- Closes the cable opening in each end of a hood over two circuit boards, against rain and oil mist.
- Datum is the tray under the boards. The opening is 50 mm wide and 67.2 mm high, and open at the bottom, where the tray closes it.
- The hood's wall is 1.5 mm thick. The hood slides down over the gland after the cables are in.
- Leads pass at two heights: up to 3 mm thick at 24.6 mm, and up to 5 mm thick at 61.2 mm. They lie side by side, within 42 mm. At the rear end they are all 2.5 mm thick, three below and six above.
- The leads already have their plugs on, and the plugs are bigger than the leads.
- The boards float on soft mounts, so the leads must not be gripped hard.
- 40 a year.

The seal has to close round a mixed row of leads and still let the hood come off, so I use soft closed-cell foam, which doesn't soak up water.

The piece is 51 mm wide and 67.7 mm high, 0.5 mm over the opening at each side and at the top. The hood squeezes it as it comes down. At 6 mm thick it stands out on both sides of the 1.5 mm wall, so the wall can't slip off it.

Each row of leads has a plain knife cut 42 mm long, at 24.6 and 61.2 mm, with no foam taken out. Plugs won't pass through those, so a slit, also a plain cut, runs from the top edge down through the upper cut to the lower one. The foam is opened there and the leads are laid in from above.

Slots cut out to suit the thickest lead, 3 mm high below and 5 mm above, wouldn't keep rain and oil mist out. At the rear end six leads would fill 29 mm2 of the upper slot's 210, and three 15 mm2 of the lower one's 126, so about 290 mm2 would stay open, far more than the hood's 0.5 mm squeeze can close. With plain cuts the soft foam closes round each lead. Only small wedges stay open beside the leads, which are spread along the cut: if the foam meets a lead at 30 degrees to the cut, they come to 2.1 mm2 a lead, or 19 mm2 for the nine.

The grip stays light. Soft foam pressed to half its height pushes back with about 0.1 MPa, which is 3 N on the 5 x 6 mm that the thickest lead covers.

The cuts are drawn 0.1 mm wide only so that they show.

The shape is flat, with the same outline right through, so a simple knife die cuts it from sheet.

CAD program (build123d, mm):

```python
"""Lead gland. Closed-cell foam; each board's leads are laid into their cut through the slit. Drawn lying flat: y is the height above the tray, z the thickness."""

import math
from build123d import *

X, Y, Z = Vector(1, 0, 0), Vector(0, 1, 0), Vector(0, 0, 1)
BOARD_T = 1.6
STANDOFFS = (8, 22, 35)
PILOT_TOP = STANDOFFS[0] + BOARD_T  # heights above the tray: the power board lies on top, where its fuses and plugs are reached
POWER_TOP = PILOT_TOP + STANDOFFS[1] + BOARD_T
PILOT_LEADS, POWER_LEADS = PILOT_TOP + 15, POWER_TOP + 28
GLAND = (25, POWER_LEADS + 6)
GLAND_T = 6
CUT = 0.1  # plain knife cuts, which take no foam out; drawn this wide so that they show


def outline(points):
    """A closed outline through (u, v) or (u, v, corner radius)."""
    corners = [Vector(p[0], p[1]) for p in points]
    edges, marks = [], []
    for k, p in enumerate(points):
        here, radius = corners[k], p[2] if len(p) > 2 else 0
        back, on = (corners[k - 1] - here).normalized(), (corners[(k + 1) % len(points)] - here).normalized()
        half = math.acos(max(-1, min(1, back.dot(on)))) / 2
        run = radius / math.tan(half) if radius else 0
        marks.append((here + back * run, here + on * run))
        if radius:
            edges.append(Edge.make_three_point_arc(marks[-1][0], here + (back + on).normalized() * (radius / math.sin(half) - radius), marks[-1][1]))
    edges += [Edge.make_line(a[1], b[0]) for a, b in zip(marks, marks[1:] + marks[:1]) if (a[1] - b[0]).length > 1e-6]
    face = Face(Wire(edges))
    return Sketch([face if face.normal_at().Z > 0 else -face])


def oblong(u0, u1, v0, v1, radius=0):
    return [(u0, v0, radius), (u1, v0, radius), (u1, v1, radius), (u0, v1, radius)]


def slab(axis, start, end, shape, mode=Mode.ADD):
    """Extrudes an outline or sketch along "X" (drawn in y, z), "Y" (x, z) or "Z" (x, y)."""
    plane, way = {"X": (Plane.YZ, X), "Y": (Plane.XZ, Y), "Z": (Plane.XY, Z)}[axis]
    sketch = outline(shape) if isinstance(shape, (list, tuple)) else shape
    extrude(Pos(way * start) * (plane * sketch), amount=end - start, dir=way, mode=mode)


half, high = GLAND[0] + 0.5, GLAND[1] + 0.5
with BuildPart() as gland:
    slab("Z", 0, GLAND_T, oblong(-half, half, 0, high))
    for level in (PILOT_LEADS, POWER_LEADS):
        slab("Z", 0, GLAND_T, oblong(4.5 - half, half - 4.5, level - CUT / 2, level + CUT / 2), Mode.SUBTRACT)
    slab("Z", 0, GLAND_T, oblong(-CUT / 2, CUT / 2, PILOT_LEADS, high), Mode.SUBTRACT)

result = gland.part
```
